Each corner of a rolling cabinet needs a seat for a bought castor. The cabinet weighs up to 100 kg and may stand on three wheels, of which two at opposite corners then carry nearly all of it, so allow 490 N per castor. The cabinet's floor is a 4.76 mm mild steel plate, and the seat goes under it.

Take the castor's swivel axis as datum. Its top plate is 60 mm square and 2 mm thick, with 6.6 mm holes on a 48 mm square. The fork turns 7 mm below the seat's face, so screw heads must stay above that. The floor's nearest edge is 40 mm from the axis. Equipment stands on the floor above, so no screw may come through. A worn castor must come off from below. We make twelve seats a year.

A worn castor has to unscrew from below, and nothing may pierce the floor, so the threads belong in a separate thick pad. It is laser cut from 7.94 mm S235, which welds to the mild steel floor, and tapped M6 in four places on the 48 mm square.

An M6 × 8 button head screw passes the 2 mm castor plate and fills 6 mm of thread. It ends almost 2 mm short of the floor. Its head is 3.3 mm high, so it reaches 5.3 mm below the pad and the fork clears it by 1.7 mm.

The pad is 70 mm square, 5 mm larger than the castor plate on each side, and stays 5 mm inside the floor's edge. That leaves a ledge for the fillet weld. The corners have a 6 mm radius.

CAD program (FreeCAD, mm):

```python
"""Castor pad."""

import FreeCAD as App
import Part
from FreeCAD import Vector

SIDES = (-1, 1)  # left, right
LINK_T = 7.94


def grid(dx, dy):
    return [(i * dx / 2, j * dy / 2) for j in SIDES for i in SIDES]


CASTOR_HOLES = 48
PAD = 70

PAD_HOLES = [Part.makeCylinder(6 / 2, LINK_T, Vector(x, y, 0)) for x, y in grid(CASTOR_HOLES, CASTOR_HOLES)]

pad = Part.makeBox(PAD, PAD, LINK_T, Vector(-PAD / 2, -PAD / 2, 0))
corners = [e for e in pad.Edges if e.BoundBox.ZLength > LINK_T / 2]
pad = pad.makeFillet(6, corners)
pad = pad.cut(PAD_HOLES)

result = pad
Part.show(result)
```
